Inside a scrubbing robot, this part carries the power electronics over the battery. 300 a year.

Datum: the machine's middle, on the line of the front ledge screws, level with the ledges' top; x across, y to the back, in mm.
- Two ledges, inner edges at x = ±184; M6 screws at (±196, 0) and (±196, 265). Tower posts begin at x = ±205, 30 ahead of the datum and 345 behind it.
- Battery top: 49 below.
- Units, each on two M5 screws along x (centre; pitch): fuse (115, 258; 116), contactor (125, 145; 86), breakers (85, 40; 166), traction driver (−105, 45; 146), brush driver (−105, 200; 146).
- M4 cable saddles: on top at (25, 220), and facing back at (±125, 295), 13 below.
- Load: 5 kg with cables, five-fold on bumps. The drivers shed about 80 W.
- The screws of units and ledges go in from above.

The drivers' heat speaks for aluminium, which spreads it over the whole shelf. I take 3 mm 5052 sheet, which bends well, laser cut and folded on a brake.

Flat, the sheet would be too limp. On a bump it carries 250 N over 368 mm, and would sag by about 3 mm. Front and back edges are therefore folded down to a total depth of 24 mm, which cuts the sag to about 0.1 mm along the folds and 0.7 mm in the middle, where the sheet still bends between them, and leaves 28 mm over the battery. The rear flange also takes the two cable saddles.

The folded part is 364 mm long and drops between the ledges with 2 mm at each end. Flat ears run on to x = ±210, and lie on the ledges under four M6 screws. They are 296 mm deep, which keeps them between the posts.

Sheet of 3 mm is thin for M5 threads, and nobody can reach below. So the ten unit holes are 7 mm, for rivet nuts set from above.

CAD program (OpenSCAD, mm):

```openscad
// Power shelf. Its origin lies 350 mm behind the brief's datum, and level with it.

$fn = 96;
eps = 0.01;

RAIL_X = 220;
SHELF_Y = -217;
SHELF_W = 324;
PANEL_T = 3;
SHELF_SCREWS = [[196, -350], [196, -85]];
RIVET_NUT_D = 7;
SHELF_UNITS = [  // middle, width
    [[115, -92], 100],    // Main fuse
    [[125, -205], 70],    // Contactor
    [[85, -310], 150],    // Breaker block
    [[-105, -305], 130],  // Traction driver
    [[-105, -150], 130],  // Brush driver
];
SIDES = [-1, 1];
CLEAR_6 = 6.6;

function both(points) = [for (p = points, s = SIDES) [s * p[0], p[1]]];

// Round holes from z0 to z1.
module holes(d, z0, z1, points = [[0, 0]]) {
    for (p = points)
        translate([p[0], p[1], z0 - eps])
            cylinder(d = d, h = z1 - z0 + 2 * eps);
}

// A block, w by h, with its upright corners rounded.
module block(w, h, z0, z1, r, at = [0, 0]) {
    translate([at[0], at[1], z0])
        linear_extrude(z1 - z0)
            offset(r) square([w - 2 * r, h - 2 * r], center = true);
}

// A rectangle standing on y = 0, its lower corners rounded.
module cup(width, height, r) {
    hull() {
        for (s = SIDES)
            translate([s * (width / 2 - r), r]) circle(r);
        translate([-width / 2, height - 1]) square([width, 1]);
    }
}

// The edge of a U, its back on y = 0.
module channel(width, height, thickness, radius) {
    difference() {
        cup(width, height, thickness + radius);
        translate([0, thickness])
            cup(width - 2 * thickness, height, radius);
    }
}

// M4 threads for the tie mounts.
module tie_holes() {
    translate([25, -130, PANEL_T]) holes(4, -8, 1);
    for (s = SIDES)
        translate([s * 125, SHELF_Y + SHELF_W / 2, -13])
            rotate([-90, 0, 0]) holes(4, -8, 1);
}

UNIT_SCREWS = [for (u = SHELF_UNITS, s = SIDES) u[0] + [s * (u[1] + 16) / 2, 0]];

difference() {
    union() {
        translate([0, SHELF_Y, PANEL_T])
            rotate([-90, 0, 90])
                linear_extrude(2 * (RAIL_X - 38), center = true)
                    channel(SHELF_W, 24, PANEL_T, 4);
        block(2 * RAIL_X - 20, 296, 0, PANEL_T, 6, [0, SHELF_Y]);
    }
    holes(CLEAR_6, 0, PANEL_T, both(SHELF_SCREWS));
    holes(RIVET_NUT_D, 0, PANEL_T, UNIT_SCREWS);
    tie_holes();
}
```
